- Clamps a plastic column holder to a grooved rail. Chemists in gloves loosen it to move the holder, without tools.
- Datum: the rail's face on the screw axis; distances outward.
- Holder's back wall: acetal, from 0 to 2.8 mm at the screw axis, with a slot about 4.4 mm wide that is open at the top.
- Nut in the groove: M4, from 0.3 to 4.7 mm behind the face. The groove's floor is at 5 mm and must not be touched.
- Space in the holder: 12 mm wide at the wall, widening to 28 mm at 14.5 mm out, and closed at 34 mm. It is open above and below; the holder's top is 5.8 mm above the axis.
- Load: a full column of about 10 N hangs 74 mm out, and the holder bears on the rail 18 mm below the axis: 10 x 74 / 18 = 41 N of pull.
- Fume hood air.
- 1,600 a year.

Gloved fingers need a large rim, but the holder is only 12 mm wide at its back wall. So the head sits on a 10 mm neck, 13 mm long, which carries it out to where the space is 28 mm wide.

The head is 26 mm across and 8 mm thick. Its rim stands 7 mm above the holder, where fingers reach it. With 23 N at the rim they give 23 x 13 = 0.3 Nm, which clamps with 0.3 / (0.2 x 0.004) = 375 N, far above the 41 N of pull. That takes a knurled rim: on a smooth one, a glove pressed on it with 30 N slips at about 0.3 x 30 = 9 N. That would still clamp with 9 x 0.013 / (0.2 x 0.004) = 146 N, but a wheel that bare fingers have tightened with 23 N takes about 0.8 x 23 = 18 N to loosen, and there the gloves would slip. So the rim has a straight knurl of 1 mm pitch, 26 mm across the crests: 80 grooves, 0.4 mm deep, with flanks at 45 degrees. On the flanks a glove slips only at (1 + 0.3) / (1 - 0.3) = 1.86 times its press. With half of the 30 N on the flanks and half on the crests, it holds 15 x 1.86 + 15 x 0.3 = 32 N, enough to tighten and to loosen. The crests keep flats 0.2 mm wide and the rim is chamfered at both ends, to spare the gloves.

The M4 stud is 7.4 mm long. Tightened, it ends 7.4 - 2.8 = 4.6 mm behind the rail's face: 0.1 mm short of the nut's back and 0.4 mm short of the floor. The neck's end is the clamping shoulder and presses on the wall beside the slot.

Head, neck and thread are turned in one piece from stainless steel 316, left bare. Free-cutting steel is easier to turn, but blackening hardly keeps rust off it: in fume hood air, where solvents strip its oil and acid vapours reach the steel, the thread would rust and stick in the nut. The nut is aluminium, which corrodes faster against stainless steel where damp gets between them. So the thread gets a smear of PFPE grease, which the solvents don't dissolve.

The part in CadQuery (millimetres):

```python
"""Thumbwheel, stainless steel 316. z points outward from the clamping shoulder, which lies 2.8 mm out from the rail's face."""

import cadquery as cq


def spin(points):
    """An outline of (r, z), revolved about z."""
    return cq.Workplane("XZ").polyline(points).close().revolve(360, (0, 0), (0, 1))


WHEEL_PROFILE = [(0, -7.4), (1.5, -7.4), (2, -6.9), (2, 0), (5, 0), (5, 13), (12.5, 13), (13, 13.5), (13, 20.5), (12.5, 21), (0, 21)]
KNURL_GROOVES = 80  # 1 mm apart round the rim

# Square bars, edge inward, cut the knurl's grooves 0.4 deep and leave flats on its crests
knurl = cq.Workplane("XY", origin=(0, 0, 12)).polarArray(13.05, 180 / KNURL_GROOVES, 360, KNURL_GROOVES).polygon(4, 0.9).extrude(10)

result = spin(WHEEL_PROFILE).cut(knurl)
```
